A press stands on two feet, and each post is steadied on its foot by a pair of diagonal braces: 12,000 a year.

Datum is the upper M10 bolt, on the post's flat outer face. The lower M10 bolt is 108 mm across and 154 mm down, on the foot, whose face stands 4 mm further out. Nuts, 16 mm across flats, go on the outside.

Something moves behind the brace. When the press's bed is at its lowest, its end fills the space from 23 to 73 mm across and from 1.5 to 101.5 mm down, and sticks out up to 8 mm from the post's face, play included. The brace must not touch it.

Pumping rocks the frame and puts up to 450 N along the line between the bolts, pushing or pulling. Stay within 25 mm of the post's face. Damp floor, occasional kicks.

A straight flat bar would run into the bed's end, so the bar is cranked out by 11 mm. That leaves 3 mm of air at the worst play, but bends of 45 degrees would leave only 0.6 mm, measured across, beside the first bend, with the bar centred on its bolts. M10 bolts in 11 mm holes, in both bar and post, let the bar shift 1 mm towards the bed, and there it would touch by 0.4 mm. So the bends are 60 degrees, which leaves 0.9 mm across even then. The bar then steps back 7 mm, to lie flat on the foot's face.

The load is small. 450 N at 11 mm offset bends a 25 x 3 mm section with 132 MPa, so mild steel S235 is enough. At this number the bar is cropped, cranked on simple tooling, drilled in a jig and powder coated.

The holes are 11 mm and sit 15 mm from the ends. The first bend starts 10 mm past the upper hole's centre, because the nut's corners reach 9.2 mm and need flat metal. The second starts at 170 mm along the bar, beyond the point where the bed's lower edge crosses it. All bends are 60 degrees.

CAD program (CadQuery, mm):

```python
"""Brace. The origin is the middle of the bar's upper end: x runs down along the bar, y out from the post.

The upper bolt is at x = 15 and the post's face at y = -1.5. The bolts' Y and Z below count from the post's middle and the floor.
"""

from math import cos, hypot, radians, sin
import cadquery as cq

FOOT_T = 4
FOOT_HOLE, FOOT_BOLT_Y, FOOT_BOLT_Z = 11, 27, 25
BRACE_W, BRACE_T, BRACE_Y, BRACE_Z, BRACE_END = 25, 3, 135, 179, 15
BRACE_OUT, BRACE_CRANK_AT, BRACE_BEND, BRACE_R = 11, (25, 170), 60, 6  # bowed out round the bed's ends at its lowest hole, steeply enough to clear them whatever the bolts' play
BRACE_SPAN = hypot(BRACE_Y - FOOT_BOLT_Y, BRACE_Z - FOOT_BOLT_Z)
BRACE_L = BRACE_SPAN + 2 * BRACE_END
BRACE_CRANKS = list(zip(BRACE_CRANK_AT, (BRACE_OUT, FOOT_T - BRACE_OUT)))
BRACE_HOLES = [(BRACE_END, 0), (BRACE_END + BRACE_SPAN, 0)]


def joggle(step, bend, r):
    """The straight between the two bends of a joggle."""
    return (step - 2 * r * (1 - cos(radians(bend)))) / sin(radians(bend))


def joggled(w, t, length, cranks, bend, r):
    """A flat bar along x; a crank is (the x where it starts, its step toward +y)."""
    path = cq.Workplane("XY")
    y = 0
    for x, step in cranks:
        turn = bend if step > 0 else -bend
        rise = r * (1 - cos(radians(bend)))
        arc = (r * sin(radians(bend)), rise if step > 0 else -rise)
        path = (
            path.lineTo(x, y)
            .tangentArcPoint(arc)
            .polarLine(joggle(abs(step), bend, r), turn)
            .tangentArcPoint(arc)
        )
        y += step
    path = path.lineTo(length, y).wire()
    return cq.Workplane("YZ").rect(t, w).sweep(path, transition="transformed")


holes = (
    cq.Workplane("XZ")
    .pushPoints(BRACE_HOLES)
    .circle(FOOT_HOLE / 2)
    .extrude(FOOT_T + BRACE_T, both=True)
)

result = joggled(BRACE_W, BRACE_T, BRACE_L, BRACE_CRANKS, BRACE_BEND, BRACE_R).cut(holes)
```
